A small welded mast on a robot's forearm keeps the tool's hose clear of the arm. You have its horizontal top member.

Datum is where its centreline (x, pointing forward) meets that of the upright post. The post is 40 × 40 × 3 mm square tube and comes from below; the two join in a corner. At the front a flat plate is welded on, which carries the hose. Its back crosses the centreline at x = 182, and the plate faces forward, 30° toward −y and 28° down. A brace of 25 mm square tube meets the underside at x = 115.

The hose pulls with up to 150 N in any direction, at (187, −15, −96). Outdoors; 200 a year.

The load is small. At worst, 150 N at 210 mm makes 32 N m at the post, and a 40 × 3 square tube with rounded corners has a section modulus of about 4,900 mm³: about 6.5 MPa. The section is chosen for the joint instead. With the post's own size, a 45° mitre brings all four walls edge to edge, so the weld runs round evenly and closes the corner against rain. A closed tube also resists the twist from a hose that hangs 96 mm below it.

The front is cut askew, in the plane of the hose's plate. The plate then lies flat on the tube's end and needs no wedge or bracket to get its angle. Measured on the centreline the piece is 182 mm long, with the tip varying by up to 22 mm either way across the corners.

Two saw cuts in stock S235 tube make it; it is painted after welding.

CAD program (CadQuery, mm):

```python
"""Mast jib. The origin is at the foot of the mast, on the post's centreline; the brief's datum lies at z = 540."""

import math
import cadquery as cq


def polar(r, angle):
    return r * math.cos(math.radians(angle)), r * math.sin(math.radians(angle))


def turn(angle):
    return cq.Location((0, 0, 0), (0, 0, 1), angle)


HOLDER_RISE = 50
MAST_PAD = cq.Vector(245, -20, 146)
MAST_TUBE = 40
MAST_WALL = 3
MAST_HEIGHT = 560
MAST_REACH = 175
HANGER_T = 6
GUARD_AT = cq.Vector(432, -35, 590)
GUARD_YAW = -30
GUARD_R = 235
GUARD_CLAMP = 152

MAST_TOP = MAST_HEIGHT - MAST_TUBE / 2
GUARD = (
    cq.Location(GUARD_AT)
    * turn(GUARD_YAW)
    * cq.Location(cq.Plane.named("XZ"))
    * cq.Location((*polar(-GUARD_R, GUARD_CLAMP), 0))
)
MAST_HOLDER = (
    GUARD
    * turn(GUARD_CLAMP)
    * cq.Location(cq.Plane((GUARD_R + HOLDER_RISE - 0.5, 0, 0), (0, 1, 0), (-1, 0, 0)))
)
HANGER_BACK = cq.Plane(cq.Location(MAST_PAD * -1) * MAST_HOLDER * cq.Location((0, 0, -HANGER_T)))
MITRE = cq.Plane((0, 0, MAST_TOP), (0, 1, 0), (-1, 0, -1))


def square_bar(side, radius):
    return (
        cq.Workplane("YZ", origin=(-MAST_TUBE, 0, MAST_TOP))
        .rect(side, side)
        .extrude(2 * MAST_REACH)
        .edges("|X")
        .fillet(radius)
    )


jib = (
    square_bar(MAST_TUBE, MAST_WALL + 1)
    .cut(square_bar(MAST_TUBE - 2 * MAST_WALL, 1))
    .cut(cq.Workplane(MITRE).rect(4 * MAST_TUBE, 4 * MAST_TUBE).extrude(2 * MAST_TUBE))
    .cut(cq.Workplane(HANGER_BACK).rect(4 * MAST_REACH, 4 * MAST_REACH).extrude(2 * MAST_REACH))
)

result = jib
```
